The front end of an actuator's hollow rod needs a closing piece to which users screw their fittings.
- The rod is 25 mm outside, with an M22 x 1 internal thread 11 mm deep. Its end face is the datum.
- Fittings have an M8 stud, up to 13 mm long, and seat on a face 14.5 mm ahead of the datum.
- Inside the rod, the tip of the drive screw comes as near as 11.5 mm behind the datum.
- A fitter holds the piece with a 22 mm spanner while tightening.
- For service, a guide bush of 25.03 mm bore must slide off over it.
- Push and pull reach 1,740 N.
- It is always exposed to indoor air. Yearly need: 3,000.

Two threads, a relief and flats make this a bar-turning job, and 11SMnPb30 cuts cleanly. That steel rusts, so it gets 5 µm of nickel.

The M22 x 1 spigot is 10 mm long and stays 1.5 mm clear of the screw's tip. A relief of 20.6 mm diameter lets its shoulder seat squarely on the rod. The M8 thread is 13 mm deep. Its drill goes to 17 mm, and with the point to 19 mm of the 24.5 mm total, so the rod stays closed.

Four flats, 22 mm across and 10 mm long, give the spanner a grip every quarter turn. The head is 24.4 mm, and a 2 mm collar behind it matches the ground rod at 24.94 mm. Both pass through the bush.

At the relief, 297 mm² remain around the drilled hole, so the peak force gives 6 MPa.

CAD program (FreeCAD, mm):

```python
"""Socket. z = 0 is the face that fittings seat on; z rises toward the rod, whose end face (the datum) is at z = 14.5."""

import math
import FreeCAD as App
import Part
from FreeCAD import Vector

LEAD_IN = 0.5
EDGE = 0.3
THREAD_RELIEF = 1.4  # a fine thread's relief and lead-in lie this far under its diameter
RELIEF_WIDTH = 2.5
TAP_DRILL = {3: 2.5, 4: 3.3, 5: 4.2, 6: 5, 8: 6.8}
PITCH = {2: 0.4, 3: 0.5, 4: 0.7, 5: 0.8, 6: 1, 8: 1.25}
DRILL_POINT = 118
ROD_D = 24.94  # 25 f7 over 0.02 of chrome
ROD_THREAD = 22
SOCKET_LENGTH = 14.5
SOCKET_D = 24.4
SOCKET_COLLAR = 2
SOCKET_FLATS, SOCKET_FLAT_LENGTH = 22, 10
SPIGOT_LENGTH = 10
SOCKET_THREAD, SOCKET_TAP_DEPTH, SOCKET_DRILL_DEPTH = 8, 13, 17


def half_section(outside, bore=None):
    """The sketch of a turned piece, from its outline and its bore, both in rising z."""
    inside = bore or [(0, outside[0][1]), (0, outside[-1][1])]
    points = [Vector(d / 2, 0, z) for d, z in inside[:1] + outside + inside[:0:-1]]
    return Part.Face(Part.makePolygon(points + points[:1]))


def barrel(d, start, end, first=LEAD_IN, last=LEAD_IN):
    """A plain outside diameter with a chamfer at either end."""
    return [(d - 2 * first, start)] * bool(first) + [(d, start + first), (d, end - last)] + [(d - 2 * last, end)] * bool(last)


def drill_depth(thread, depth):
    """How deep the tap drill goes at its full diameter."""
    return depth + 2 * PITCH[thread]


def point_length(d):
    return d / 2 / math.tan(math.radians(DRILL_POINT / 2))


def tapped_hole(thread, depth, drilled=None):
    """A blind tapped hole, from z = 0 down, to be cut from a piece."""
    d, drilled = TAP_DRILL[thread], drilled or drill_depth(thread, depth)
    section = half_section([(d, -drilled), (d, -depth), (thread, -depth), (thread, 0)], [(0, -drilled - point_length(d)), (0, 0)])
    return section.revolve(Vector(0, 0, 0), Vector(0, 0, 1), 360)


SOCKET_END = SOCKET_LENGTH + SPIGOT_LENGTH
SOCKET_HEAD = [*barrel(SOCKET_D, 0, SOCKET_LENGTH - SOCKET_COLLAR - LEAD_IN, LEAD_IN, 0), *barrel(ROD_D, SOCKET_LENGTH - SOCKET_COLLAR, SOCKET_LENGTH, 0, EDGE)]
SOCKET_OUTSIDE = [*SOCKET_HEAD, *barrel(ROD_THREAD - THREAD_RELIEF, SOCKET_LENGTH, SOCKET_LENGTH + RELIEF_WIDTH, 0, 0),
                  *barrel(ROD_THREAD, SOCKET_LENGTH + RELIEF_WIDTH, SOCKET_END, 0, THREAD_RELIEF / 2)]

socket = half_section(SOCKET_OUTSIDE).revolve(Vector(0, 0, 0), Vector(0, 0, 1), 360)
square = Part.makeBox(SOCKET_FLATS, SOCKET_FLATS, SOCKET_FLAT_LENGTH, Vector(-SOCKET_FLATS / 2, -SOCKET_FLATS / 2, 0))
socket = socket.cut(Part.makeCylinder(ROD_D, SOCKET_FLAT_LENGTH).cut(square))
hole = tapped_hole(SOCKET_THREAD, SOCKET_TAP_DEPTH, SOCKET_DRILL_DEPTH)
socket = socket.cut(hole.rotated(Vector(0, 0, 0), Vector(1, 0, 0), 180))

result = socket
Part.show(result)
```
